Behind the magnet rotor of a servo motor we need a ring that keeps the stack of sheets from creeping along the shaft, and from which the balancer can take metal.

The shaft's seat is steel, 28.04 mm in diameter, with a 5 mm groove running along it. At least 7 mm of seat is free behind the stack. The stack's core is 52 mm across and the magnets on it reach 58 mm. A glass-fibre bandage, wound over the magnets, runs 2.5 mm onto the ring and needs a level bed there. The stator's bore is 60 mm.

The ring must not draw flux from the magnets' ends. It turns at 3,000 rpm, may reach 120 °C, and mustn't loosen. 6,000 a year.

Steel would bridge the magnets' ends, so the ring is aluminium. It's also easy to drill for balance.

It is a plain ring turned from bar, 58 mm outside to carry on the magnets' surface under the bandage, and 5 mm wide. Half that width takes the bandage and the rest stays open to the balancer.

The groove in the shaft doesn't matter to a shrink fit, so there's no key. I bore the ring 27.95 mm for 0.09 mm of interference. Aluminium gains about 11e-6 per kelvin on steel, so 100 K of warming takes only 0.03 mm of that.

The fit stretches the bore by at most 0.09 / 28 = 0.32 %, or 230 MPa. That is why I choose 7075-T6, with a proof stress near 500 MPa. All edges have 0.5 mm chamfers, which lead the ring onto the shaft.

The part in CadQuery (millimetres):

```python
"""Balance ring."""

import cadquery as cq

CHAMFER = 0.5
PRESS_FIT = 0.04
RING_FIT = 0.09
CORE_D = 52
MAGNET_T = 3
RING_W = 5
RING_D = CORE_D + 2 * MAGNET_T
CORE_SEAT_D = 28
REAR_RING_BORE = CORE_SEAT_D + PRESS_FIT - RING_FIT

result = (
    cq.Workplane("XY")
    .circle(RING_D / 2)
    .circle(REAR_RING_BORE / 2)
    .extrude(RING_W)
    .edges("%CIRCLE")
    .chamfer(CHAMFER)
)
```
